Cooling air enters the taping machine's cabinet through 24 slots in a 1.5 mm side panel, 9,300 mm² in all, and a dust mat has to sit behind them. I need whatever holds the mat against the panel's inner face. The mat is 240 x 120 x 10, long side level, and its middle is the datum. The slots cover ±113 sideways and ±52 in height. The panel has four 4.5 mm holes at ±100 sideways and ±71 in height; M4 x 8 button screws come through them from outside. A fan in the opposite wall draws 160 m³/h at most, and the holder mustn't throttle it. Apart from the mat's few grams there is no load. Ordinary indoor dust; 60 a year.

The mat must be held flat over the slots while air still gets through. A hat section does this in one bent sheet: the inside is 120 wide and 10 deep, like the mat, and 240 long. The ends stay open, so a mat can be slid in.

I use 1 mm DC01, laser-cut, bent and powder-coated. Nothing loads it, and 1 mm is enough for M4 clinch nuts. The feet reach 19 mm beyond the walls and have four 5.4 mm holes for these nuts, so the screws can be driven from outside with nobody holding a nut.

Six windows of 70 x 46 open the face. Together they give 19,200 mm², twice the area of the slots, so the slots and the mat set the flow. At 160 m³/h the air passes them at 0.044 m³/s / 0.0192 m² = 2.3 m/s. The 6 mm bars between the windows keep the mat from bulging into the cabinet.

CAD program (build123d, mm):

```python
"""Filter frame. A hat section on the panel, which lies at z = 0."""

from build123d import *

UP = (0, 0, 1)
BACK = (0, 1, 0)
RIGHT = (1, 0, 0)
CLINCH = {3: (4.2, 6.3, 1.5), 4: (5.4, 7.9, 2)}  # self-clinching nuts: shank, body, height


def grid(xs, ys, zs):
    """Every point of the given coordinates; each is a number or several."""
    xs, ys, zs = [v if isinstance(v, (tuple, list)) else (v,) for v in (xs, ys, zs)]
    return [(x, y, z) for x in xs for y in ys for z in zs]


def span(width, middle=0):
    return middle - width / 2, middle + width / 2


FILTER_SIZE = (240, 120, 10)
FILTER_HOLES = (200, 142)
FILTER_FRAME_T = 1
LOW = (Align.CENTER, Align.CENTER, Align.MIN)
CUT = Mode.SUBTRACT


def at(point, way=UP, across=None):
    """A place whose z points along way and whose x points along across."""
    return Location(Plane(point, x_dir=across or (BACK if way[0] else RIGHT), z_dir=way))


def section_plane(along, level):
    return {"x": Plane.YZ.offset(level), "y": Plane.XZ.offset(-level), "z": Plane.XY.offset(level)}[along]


def push(sketch, along, ends, mode):
    extrude(sketch, amount=abs(ends[1] - ends[0]), dir={"x": RIGHT, "y": BACK, "z": UP}[along], mode=mode)


def prism(along, ends, corners, mode=Mode.ADD):
    """An outline in the other two axes, extruded between ends; a corner's third number is its radius."""
    with BuildSketch(section_plane(along, min(ends))) as outline:
        with BuildLine():
            Polyline(*[c[:2] for c in corners], close=True)
        make_face()
        for u, v, r in [c for c in corners if len(c) == 3]:
            fillet(outline.vertices().sort_by_distance((u, v, 0))[0], r)
    push(outline.sketch, along, ends, mode)


def boss(d, way, length, *starts, mode=Mode.ADD):
    with Locations(*[at(start, way) for start in starts]):
        Cylinder(d / 2, length, align=LOW, mode=mode)


def bore(d, way, length, *starts):
    boss(d, way, length, *starts, mode=CUT)


def folded(along, ends, t, path, r=None):
    """Bent sheet: path runs along one face, the metal lies to its left; the inside radius is r, or one thickness."""
    r = r or t
    ways = [(Vector(*q) - Vector(*p)).normalized() for p, q in zip(path, path[1:])]
    near, far = [], []
    for k, p in enumerate(path):
        a, b = ways[max(k - 1, 0)], ways[min(k, len(ways) - 1)]
        shift, turn = Vector(-a.Y - b.Y, a.X + b.X) * (t / (1 + a.dot(b))), a.cross(b).Z
        radii = [(r + t,), (r,)] if turn > 1e-6 else [(r,), (r + t,)] if turn < -1e-6 else [(), ()]
        near.append((*p, *radii[0]))
        far.append((p[0] + shift.X, p[1] + shift.Y, *radii[1]))
    prism(along, ends, near + far[::-1])


(length, height, depth), t = FILTER_SIZE, FILTER_FRAME_T
low, top = span(height)
with BuildPart() as frame:
    folded("x", span(length), t, [(low - 20, 0), (low, 0), (low, depth), (top, depth), (top, 0), (top + 20, 0)])
    bore(CLINCH[4][0], UP, t, *grid(*map(span, FILTER_HOLES), 0))
    with BuildSketch(Plane.XY.offset(depth)):
        with GridLocations(76, 52, 3, 2):
            RectangleRounded(70, 46, 4)
    extrude(amount=t, mode=CUT)

result = frame.part
```
